Please design the barrier between a user who has opened the dispenser's door and the bay with the mains wiring and a band heater, which may reach 230 °C if run dry. No 12 mm test finger may get through. Service staff remove it with a screwdriver.

Take the bay's shelf top as z = 0 and the cabinet's middle as x = 0. The bay is open between two steel flanges whose inner edges are at x = ±117.5. They have 2.6 mm pilot holes for 3.5 mm tapping screws at x = ±126, z = 15 and 174. The closed door's rear edge is 5 mm in front of the flanges, but its magnet post touches the right one from x = 134 outward. Screw heads are 2.9 mm high.

Above, a moulded panel's underside is at z = 190. Between x = -133 and -2 that wall is missing and the opening runs up to z = 199.9. We build 20,000 a year.

Next to a heater that may reach 230 °C I want metal, and nothing here needs a fold. The guard is a flat 0.8 mm galvanised sheet, blanked and pierced in one stroke. With the screw heads it stands 3.7 mm proud, inside the door's 5 mm.

It is 266 mm wide, so it overlaps each flange by 15.5 mm, and it starts 6 mm below the shelf's top. The main edge stops at z = 189.5, half a millimetre under the panel. Where the panel's wall is missing, a tongue 123 mm wide carries on to z = 199, 0.9 mm short of the top of the opening. The tongue leaves about 7 mm at its left side and 1 mm at its right, so a 12 mm finger stays out.

Four 4 mm holes take the screws. Corners are rounded to 3 mm, for the hands that take it off.

The part in OpenSCAD (millimetres):

```openscad
// Guard. Here z is measured from the floor, so the shelf's top is at LOWER_Z = 500; the back lies on the flanges at y = 0 and the front faces -y.

$fn = 96;

HANDS = [-1, 1];
WALL = 3;
SIDE_T = 0.8;
CLEAR = 4;
SPLIT_Z = 689;
ALCOVE_X = -67.5;
ALCOVE_W = 135;
ALCOVE_Z = [702, 1257];
LOWER_Z = 500;
GUARD_HALF = 133;
GUARD_Z = [LOWER_Z - 6, SPLIT_Z + 0.5];
GUARD_SCREWS = [for (h = HANDS, z = [LOWER_Z + 15, SPLIT_Z - 15]) [h * 126, z]];

low = GUARD_Z[0];
high = GUARD_Z[1];
tab_low = low + 20;
tab_high = ALCOVE_Z[0] - WALL;

module rounded_rect(size, r) {
    offset(r = r) offset(delta = -r) square(size, center = true);
}

module guard() {
    translate([0, (low + high) / 2])
        rounded_rect([2 * GUARD_HALF, high - low], 3);
}

// the tongue, which fills the opening where the panel's wall is missing, under the panel's alcove
module tab() {
    translate([ALCOVE_X + 3, (tab_low + tab_high) / 2])
        rounded_rect([ALCOVE_W - 12, tab_high - tab_low], 3);
}

module screws() {
    for (p = GUARD_SCREWS)
        translate(p) circle(d = CLEAR);
}

rotate([90, 0, 0])
    linear_extrude(SIDE_T)
        difference() {
            union() {
                guard();
                tab();
            }
            screws();
        }
```
